- Closes the top of a beam ahead of its cable slot, and the upper part of its front.
- Datum: the beam's top face for height, the columns' front for depth, mid-span for length.
- The columns are 400 mm apart.
- The beam's top face runs from 35 to 70 mm depth, with M3 threads at 41 mm depth, at mid-span and 150 mm to each side.
- A carriage arm travels beneath, from 20 mm depth forwards. Its top is 12.8 mm below the beam's top face.
- Cables move along a slot that begins at 71 mm depth.
- The moving head passes above, its lowest part 4.2 mm over the beam's top face.
- People lean on it: 150 N.
- Solder splashes and flux fume.
- Quantity: 400 a year.

The beam supports only the rear half of this cover. The front must reach 33 mm out over a moving arm, so the free edge needs a stiffener that also closes the front. One bend gives both: a lip 15 mm high, ending 0.8 mm above the arm.

It is 3 mm DC01, laser-cut, bent and powder-coated white. The length of 399 mm leaves 0.5 mm at each column. From front to back it runs from 2 to 71 mm, so it stands slightly behind the columns' faces and stops where the cable slot begins. The moving head's lowest part clears the sheet by 1.2 mm. Three 3.4 mm holes are countersunk to 7 mm for M3 x 8 countersunk screws, so that no screw head stands up under the moving head. The screws enter the beam by 5 mm.

The lip spreads a leaning hand's load along the edge, but its ends are free, and they set the thickness. In 1.2 mm sheet they would be too weak. Even if the beam held the sheet rigidly all along its edge, 150 N on an end would bend it down by about 0.9 mm and close the 0.8 mm gap. The last screw is 49.5 mm from the end, so it would sink further, onto the moving arm.

In 3 mm sheet, by the same sum, an end sinks about 0.1 mm, and twist from the last screw adds about 0.14 mm. Together that is 0.24 mm, so over 0.5 mm of the gap stays open. A 150 N press on an end still has to be tested.

The part in build123d (millimetres):

```python
"""Beam top cover. Its z = 0 lies 90.8 mm below the beam's top face; BEAM_TOP is the height of the cover's own top above the bench."""

from build123d import *

SKIN = 3  # in 1.2 mm sheet, a leaning hand would push the lip's free ends onto the carriage arm
CLEAR = {3: 3.4, 4: 4.5, 5: 5.5, 6: 6.6, 8: 9}
SINK_D = 7  # countersink that takes an M3 head flush
WIDTH = 470
FINGER_SLOT = 8  # ISO 13857: a slot this narrow keeps a finger from what lies 20 behind it
COLUMN_T = 35
BEAM_TOP = 608.8 + SKIN  # the sheet lies on the beam's top face, 608.8 above the bench
BEAM_MID = 518
SPAN = WIDTH - 2 * COLUMN_T
X_MOTOR_Y = 48
CORE_BACK = -22
CORE_SCREW_U, CORE_SCREW_Y = (-150, 0, 150), 41  # for the top and rear covers
COVER_Y, COVER_GAP = 2, 0.5  # the beam's sheet covers stand back from the columns' faces, and clear of what they meet
CORE_REAR = X_MOTOR_Y - CORE_BACK
CHAIN_GAP = (CORE_REAR + 1, CORE_REAR + 1 + FINGER_SLOT)  # between the top and rear covers; the chain's bracket and the cables pass it in one row
CARRIAGE_W = 156
ARM_PLAY = 0.8
TOP_LIP = BEAM_TOP - BEAM_MID - CARRIAGE_W / 2 - ARM_PLAY
UP = (0, 0, 1)
HANG = (Align.CENTER, Align.CENTER, Align.MAX)


def facing(points, out):
    """A place at each point, its z pointing out of the metal."""
    return [Plane(point, z_dir=out).location for point in points]


def level(points, z, out=UP):
    return facing([(x, y, z) for x, y in points], out)


def drill(places, d, depth):
    with Locations(*places):
        Cylinder(d / 2, depth, align=HANG, mode=Mode.SUBTRACT)


def countersink(places, d, wide):
    """At 90 degrees, from its full width at the face down to the hole's diameter d."""
    with Locations(*places):
        Cone(d / 2, wide / 2, (wide - d) / 2, align=HANG, mode=Mode.SUBTRACT)


def bent(plane, middle, t, length):
    """Sheet of thickness t, folded along the line middle and run out along the plane's normal."""
    with BuildSketch(plane) as section:
        with BuildLine():
            FilletPolyline(*middle, radius=1.5 * t)
        trace(line_width=t)
    extrude(section.sketch, length, dir=plane.z_dir)


def beam_sheet(middle):
    bent(Plane.YZ.offset(COVER_GAP - SPAN / 2), middle, SKIN, SPAN - 2 * COVER_GAP)


y, top = COVER_Y + SKIN / 2, BEAM_TOP - BEAM_MID
with BuildPart() as cover:
    beam_sheet([(y, top - TOP_LIP), (y, top - SKIN / 2), (CHAIN_GAP[0], top - SKIN / 2)])
    screws = level([(x, CORE_SCREW_Y) for x in CORE_SCREW_U], top)
    drill(screws, CLEAR[3], SKIN)
    countersink(screws, CLEAR[3], SINK_D)

result = cover.part
```
